This part closes the barrel of a robot's spring balancer. Two nested compression springs push against it from inside, and the pull rod slides through its middle.

- Datum: the barrel's shoulder, z = 0, outward positive. The seat above it is 258 mm in bore, with twelve M10 threads on a 240 mm circle.
- Outer spring: 214 mm outside, 174 inside, ending at z = 0. Inner spring: 162 outside, 132 inside, ending at z = -10. Both must stay centred.
- Bronze rod guide: 38 mm outside, pressed in from inside, its outer end at z = 26. Its grease groove lies at z = -2 to 4 and must be fed from outside the barrel.
- Rod wiper: 35 x 6 mm, outside the guide.
- A nut on the rod comes down to z = 48.
- The springs push outward with up to 14.4 kN.

Yearly need: 200.

Everything here is round and shares the rod's axis, so the head is turned from a sawn disc of C45. Twelve M10 share the springs' push at 14.4 / 12 = 1.2 kN each, through a flange 20 mm thick.

The springs never go slack in the barrel. With the rod right in, they still push with nearly 7 kN, and the inner one is 630 - 443 = 187 mm short of its free length, far more than the screws can let out. The head must therefore be fitted and removed in a press with at least 190 mm of stroke. A plain head wouldn't warn of this, so its outer face has a marking in 5 mm letters, engraved 0.5 mm deep: "Spring load up to 14.4 kN, open only in a press". It gives the highest load, because in the robot the rod may stand drawn out.

Inside, two steps centre the springs: 172 mm for the outer one and 130 mm for the inner, 1 mm clear of the wire all round. Each step is 10 mm high, which also puts the inner spring's seat at z = -10.

The guide needs a longer hold than the flange gives. A coned boss therefore rises to z = 32, and the 38 mm bore runs 46 mm, from z = -20 to 26. There it narrows to the wiper's 35 mm seat, which leaves a shoulder that stops the guide.

The boss's 45° flank takes a grease nipple. From it a slanted 5 mm hole, drilled in a jig, meets the guide's groove near z = 1.

The part in build123d (millimetres):

```python
"""Balancer head."""

import math
from collections import namedtuple
from build123d import *

STOCK = 3  # on cast faces that are machined
LEAD_IN = 0.8
HEAD_D = 258
HEAD_T = 20
HEAD_CIRCLE = 240
OUTER_SPRING, INNER_SPRING = (214, 20, 9, 630), (162, 15, 11.5, 630)  # outside, wire, active coils, free length
SPRING_STEP = 10  # the head centres each spring on a step of its own
FINE_PITCH = {14: 1.5}  # plugs and couplings
PITCH = {3: 0.5, 4: 0.7, 5: 0.8, 6: 1, 8: 1.25, 10: 1.5, 12: 1.75, 16: 2, 20: 2.5} | FINE_PITCH
TAP_DRILL = {3: 2.5, 4: 3.3, 5: 4.2, 6: 5, 8: 6.8, 10: 8.5, 12: 10.2, 14: 12.5, 16: 14, 20: 17.5}
CLEARANCE = {3: 3.4, 4: 4.5, 5: 5.5, 6: 6.6, 8: 9, 10: 11, 12: 13.5, 16: 17.5}
COUNTERBORE = {5: 10, 6: 11, 8: 15, 10: 18, 12: 20, 16: 26}


def up(z):
    return Pos(0, 0, z)


def spin(angle):
    return Rot(0, 0, angle)


def ring(frame, circle, angles):
    """Places on a bolt circle about the frame's Z."""
    return [frame * spin(angle) * Pos(circle / 2, 0, 0) for angle in angles]


def moved(places, z):
    return [place * up(z) for place in places]


def outline(nodes, inset=0):
    """A smooth face through nodes that run counter-clockwise: (x, y, radius) is a rounded corner, (x, y, radius, HUB) a circle."""
    wraps = [n[2] if len(n) > 3 else 0 for n in nodes]
    headings = []
    for k, a in enumerate(nodes):
        j = (k + 1) % len(nodes)
        b = nodes[j]
        headings.append(math.atan2(b[1] - a[1], b[0] - a[0]) + math.asin((wraps[k] - wraps[j]) / math.dist(a[:2], b[:2])))
    arcs = []
    for k, (x, y, r, *hub) in enumerate(nodes):
        start, turn = headings[k - 1], (headings[k] - headings[k - 1]) % math.tau
        if not hub:
            turn = turn - math.tau if turn > math.pi else turn
            r = math.copysign(r, turn)
            x, y = x - r / math.cos(turn / 2) * math.sin(start + turn / 2), y + r / math.cos(turn / 2) * math.cos(start + turn / 2)
        arcs.append([(x + (r - inset) * math.sin(start + turn * t), y - (r - inset) * math.cos(start + turn * t)) for t in (0, 0.5, 1)])
    edges = []
    for arc, following in zip(arcs, arcs[1:] + arcs[:1]):
        edges += [Edge.make_three_point_arc(*arc), Edge.make_line(arc[2], following[0])]
    return Face(Wire(edges))


def oblong(x0, y0, x1, y1, r):
    return [(x0, y0, r), (x1, y0, r), (x1, y1, r), (x0, y1, r)]


def rod(d, low, high, at=Pos()):
    return at * up(low) * Solid.make_cylinder(d / 2, high - low)


def turned(profile):
    """A profile of (radius, z), turned about Z."""
    return Solid.revolve(Face(Wire.make_polygon([(r, 0, z) for r, z in profile])), 360, Axis.Z)


Cut = namedtuple("Cut", "kind name places d depth cored above", defaults=(0, 0))


def drilled(name, places, d, depth, above=0):
    return Cut("drill", name, places, d, depth, 0, above)


def tapped(name, places, m, depth, above=0):
    return Cut("tap", name, places, m, depth, 0, above)


def sunk(name, places, d, above):
    """A flat counterbore or spot face whose floor is at the place."""
    return Cut("sink", name, places, d, 0, 0, above)


def under_thread(m):
    return 3 * PITCH[m]


def cutter(cut):
    r, top, bottom = cut.d / 2, cut.above, -cut.depth
    if cut.kind == "seat":
        return turned([(0, 0), (r + LEAD_IN, 0), (r, -LEAD_IN), (r, bottom), (0, bottom)])
    if cut.kind == "tap":
        core, end = TAP_DRILL[cut.d] / 2, bottom - under_thread(cut.d)
        return turned([(0, top), (r, top), (r, bottom), (core, bottom), (core, end), (0, end)])
    if cut.kind == "spigot":
        return turned([(r, 1), (r + 2 * STOCK, 1), (r + 2 * STOCK, bottom), (r, bottom)])
    if cut.kind == "square":
        return Solid.extrude(outline(oblong(-r, -r, r, r, 31.5)), (0, 0, top))
    if cut.kind == "lead-in":
        return turned([(0, 0), (r + LEAD_IN, 0), (r - 0.5, -LEAD_IN - 0.5), (0, -LEAD_IN - 0.5)])
    if cut.kind == "countersink":
        return turned([(0, 0), (r, 0), (0, -r)])
    return rod(cut.d, bottom, top)


def machine(cuts):
    """Takes these features out of the part that is being built."""
    for cut in cuts:
        tool = cutter(cut)
        add([place * tool for place in cut.places], mode=Mode.SUBTRACT, clean=False)


def grease_inlets(places, way):
    """An M6 thread for each grease nipple, and a 5 mm hole that leads on from it."""
    return [tapped("grease inlets", places, 6, 11, 1), drilled("grease ways", moved(places, -11), 5, way)]


def broken(profile, size=LEAD_IN):
    """The profile with a chamfer on each outside square corner."""
    out = []
    for a, b, c in zip(profile[-1:] + profile[:-1], profile, profile[1:] + profile[:1]):
        before, after = math.dist(a, b), math.dist(b, c)
        turn = ((b[0] - a[0]) * (c[1] - b[1]) - (b[1] - a[1]) * (c[0] - b[0])) / before / after
        if b[0] > 0 and turn > 0.99 and min(before, after) > 2.2 * size:
            out += [tuple(p + (q - p) * size / n for p, q in zip(b, end)) for end, n in ((a, before), (c, after))]
        else:
            out.append(b)
    return out


def screw_holes(name, heads, m, through, sunk_by=0):
    """Clearance holes under these screw heads, counterbored if the heads are sunk."""
    return [sunk(name + ", heads", heads, COUNTERBORE[m], sunk_by + 0.5)] * bool(sunk_by) + [drilled(name, heads, CLEARANCE[m], through + 1)]


GUIDE_D = 38
GUIDE_TO = HEAD_T + 6
WIPER = (35, 6)
PILOTS = [outer / 2 - wire - 1 for outer, wire, *_ in (OUTER_SPRING, INNER_SPRING)]
SPRING_SEATS = [(PILOTS[0], 0), (PILOTS[0], SPRING_STEP), (PILOTS[1], SPRING_STEP), (PILOTS[1], 2 * SPRING_STEP)]
HEAD_TOP, HEAD_BOSS = GUIDE_TO + WIPER[1], 38
BALANCER_HEAD = broken([(GUIDE_D / 2, -2 * SPRING_STEP), *[(r, -z) for r, z in SPRING_SEATS[::-1]], (HEAD_D / 2 - 0.05, 0), (HEAD_D / 2 - 0.05, HEAD_T), (HEAD_BOSS + HEAD_TOP - HEAD_T, HEAD_T), (HEAD_BOSS, HEAD_TOP),
                        (WIPER[0] / 2, HEAD_TOP), (WIPER[0] / 2, GUIDE_TO), (GUIDE_D / 2, GUIDE_TO)])
HEAD_HEADS = ring(up(HEAD_T), HEAD_CIRCLE, range(0, 360, 30))
HEAD_NIPPLE = spin(-90) * Pos(HEAD_BOSS + (HEAD_TOP - HEAD_T) / 2, 0, (HEAD_TOP + HEAD_T) / 2) * Rot(0, 45, 0)
HEAD_CUTS = screw_holes("head screws", HEAD_HEADS, 10, HEAD_T)
HEAD_GREASE = grease_inlets([HEAD_NIPPLE], 28)
WARNING = ((70, "Spring load up to 14.4 kN,"), (80, "open only in a press"))  # each line's distance from the axis; upright when the nipple is on top
FONT_SIZE, LETTER_DEPTH = 7, 0.5  # its capitals are 5 high
profile = BALANCER_HEAD
cuts = HEAD_CUTS + HEAD_GREASE

with BuildPart() as piece:
    with BuildSketch(Plane.XZ):
        Polygon(*profile, align=None)
    revolve(axis=Axis.Z)
    machine(cuts)
    with BuildSketch(Plane.XY.offset(HEAD_T)):
        for y, line in WARNING:
            with Locations((0, y)):
                Text(line, FONT_SIZE, rotation=180)
    extrude(amount=-LETTER_DEPTH, clean=False, mode=Mode.SUBTRACT)

result = piece.part
```
